I'm looking for the end piece that keeps a rod's bearing on its pin. It should also stop the rod from coming off if the bearing ever breaks up.

Start from the bearing's outer side. The inner ring is 30 mm in bore, and the pin ends 0.5 mm inside it, with an M10 thread 22 deep. The rod's eye is bored 62 mm and is 94 mm across; its face stands 8 mm beyond the bearing. In that bore sits a plastic seal ring with a 38.2 mm hole, 3 to 10 mm beyond the bearing. The rod swings, while pin and end piece stand still.

Sideways force is below 500 N in normal use. The screw must not stand proud, as cables and sleeves pass nearby. There are four in each robot, thus 1,200 a year, in dusty air.

Two jobs give two diameters. A 38 mm boss passes through the seal ring with 0.1 mm play and presses on the bearing's inner ring. Since the pin ends half a millimetre short, the screw clamps the ring and not the pin.

The boss is 11 mm long, so the flange behind it clears the seal ring by 1 mm and the swinging eye by 3. The flange is 88 mm across. That is more than the eye's 62 mm bore, so the rod can't slide off even without its bearing, and less than the eye itself.

With a 6 mm flange the piece is 17 mm thick. That is enough to sink an M10 countersunk head, whose seat is 22.4 mm at the mouth. An M10×35 screw still gets over 17 mm into the pin.

It is turned from C45 bar, drilled and countersunk in a jig, and painted on the flange only. Boss and countersink are masked: paint would take up most of the play in the seal ring, and under the screw's pull it would creep and let the screw go slack.

The part in build123d (millimetres):

```python
"""Locking washer. z = 0 is the face that carries the pin; the bearing's outer side, where the boss begins, is at z = 32, and the screw's head is on top."""

import math
from collections import namedtuple
from build123d import *

UP = (0, 0, 1)
Eye = namedtuple("Eye", "x y r")  # an arc of an outline, about this centre
Cut = namedtuple("Cut", "kind up points d depth raw pitch through", defaults=(0, 0, 0, False))  # a machined feature; raw is the hole before it, or the diameter of a countersink's mouth
Step = namedtuple("Step", "d to pitch lead", defaults=(0, 0))  # a turned diameter that ends at z = to; lead: the length of a cone that takes a seal onto it
Turned = namedtuple("Turned", "start steps bores", defaults=((),))
Bearing = namedtuple("Bearing", "name bore d width taper grams")
STOCK = 3
LEAD = 0.8
EDGE = 0.5
SEAL_RAMP = 0.4  # the rise of a lead-in for a seal, 22 degrees (ISO 6194)
PITCH = {3: 0.5, 4: 0.7, 5: 0.8, 6: 1, 8: 1.25, 10: 1.5, 12: 1.75, 16: 2, 24: 3}
CLEAR = {3: 3.4, 4: 4.5, 5: 5.5, 6: 6.6, 8: 9, 10: 11, 12: 13.5, 16: 17.5, 24: 26}
ROD_BEARING = Bearing("spherical roller bearing 22206 E/C3, 30x62x20", 30, 62, 20, 0, 290)
EYE_MID = 22  # from the face that carries a link pin to the middle of the rod's eye
RACE = (EYE_MID - ROD_BEARING.width / 2, EYE_MID + ROD_BEARING.width / 2)
WASHER_TOP = 49
LOCKING_WASHER = Turned(RACE[1], [Step(38, 43), Step(88, WASHER_TOP)])
LOCKING_WASHER_CUTS = {"screw hole": Cut("sink", UP, [(0, 0, WASHER_TOP)], CLEAR[10], 18, 22.4)}


def outline(corners):
    """A face from corners (x, y), rounded corners (x, y, r) and Eyes, counter-clockwise."""
    def tangent(a, b):
        ra, rb = (c.r if isinstance(c, Eye) else 0 for c in (a, b))
        p, q = Vector(*a[:2]), Vector(*b[:2])
        out = (q - p).normalized().rotate(Axis.Z, -math.degrees(math.acos((ra - rb) / (q - p).length)))
        return p + out * ra, q + out * rb

    lines = [tangent(a, b) for a, b in zip(corners, [*corners[1:], corners[0]])]
    turns = []
    for corner, (before, p), (q, after) in zip(corners, [lines[-1], *lines], lines):
        u, v = (p - before).normalized(), (after - q).normalized()
        if isinstance(corner, Eye):
            centre, sweep = Vector(*corner[:2]), math.degrees(math.atan2(u.cross(v).Z, u.dot(v))) % 360
            turns.append((p, centre + (p - centre).rotate(Axis.Z, sweep / 2), q))
        elif len(corner) > 2 and corner[2]:
            half = math.radians(u.get_angle(v)) / 2
            back = corner[2] * math.tan(half)
            turns.append((p - u * back, p + (v - u).normalized() * corner[2] * (1 / math.cos(half) - 1), p + v * back))
        else:
            turns.append((p,))
    edges = []
    for turn, following in zip(turns, [*turns[1:], turns[0]]):
        if len(turn) == 3:
            edges.append(Edge.make_three_point_arc(*turn))
        edges.append(Edge.make_line(turn[-1], following[0]))
    return Face(Wire(edges))


def revolved(profile):
    return Solid.revolve(Plane.XZ * outline(profile), 360, Axis.Z)


def spun(profile, on=Plane.XY, mode=Mode.ADD):
    """The profile (radius, z) revolved about the z of a plane."""
    add(on * revolved(profile), mode=mode)


def pitch_of(cut):
    return cut.pitch or PITCH[cut.d]


def drilling(cut):
    """Diameter and full depth of a hole's drill, and the depth of its tap or reamer."""
    if cut.kind == "tap":
        depth = cut.depth + 2 * pitch_of(cut) * cut.through
        return round(cut.d - pitch_of(cut) + 0.01, 1), depth + (2 if cut.through else 3) * pitch_of(cut), depth
    if cut.kind == "ream":
        return cut.d - (0.2 if cut.d < 13 else 0.5), cut.depth + 1, cut.depth
    return cut.d, cut.depth, 0


def cut_profile(cut):
    r = cut.d / 2
    if cut.kind == "face":
        return [(0, STOCK + 1), (r, STOCK + 1), (r, 0), (0, 0)]
    if cut.kind == "seat":
        return [(0, 0), (r + LEAD, 0), (r, -LEAD), (r, -cut.depth), (0, -cut.depth)]
    if cut.kind == "back chamfer":
        return [(0, cut.depth), (r, cut.depth), (r + cut.depth, 0), (0, 0)]
    if cut.kind in ("bore", "spot", "back", "notch"):
        return [(0, 0), (r, 0), (r, -cut.depth), (0, -cut.depth)]
    d, depth, finished = drilling(cut)
    mouth = [(cut.raw / 2, 0), (r, r - cut.raw / 2)] if cut.kind == "sink" else [(r, 0)]
    return [(0, 0), *mouth, *([(r, -finished), (d / 2, -finished)] if finished else []), (d / 2, -depth), (0, -depth - 0.3 * d)]


def machine(cuts):
    """Faces, seats, holes and threads from a piece's table."""
    add([Plane(point, z_dir=cut.up) * revolved(cut_profile(cut)) for cut in cuts.values() for point in cut.points], mode=Mode.SUBTRACT)


def stepped(start, steps, side=1):
    """The line (radius, z) along turned steps, outside (side 1) or inside (-1), with a chamfer on each edge."""
    points, grooves = [], [0 < k < len(steps) - 1 and side * s.d < min(side * steps[k - 1].d, side * steps[k + 1].d) for k, s in enumerate(steps)]
    for k, step in enumerate(steps):
        r, size = step.d / 2, 0.7 * step.pitch or EDGE
        for z, way, j in ((steps[k - 1].to if k else start, 1, k - 1), (step.to, -1, k + 1)):
            proud = j in (-1, len(steps)) or side * steps[j].d < side * step.d and not grooves[j]
            rise, run = (SEAL_RAMP * step.lead, step.lead) if step.lead and way > 0 else (size, size)
            points += [(r - side * rise, z), (r, z + way * run)][::way] if proud else [(r, z)]
    return points


def turn(piece):
    inside = stepped(piece.start, piece.bores, -1) if piece.bores else [(0, piece.start), (0, piece.steps[-1].to)]
    spun(stepped(piece.start, piece.steps) + inside[::-1])


with BuildPart() as part:
    turn(LOCKING_WASHER)
    machine(LOCKING_WASHER_CUTS)

result = part.part
```
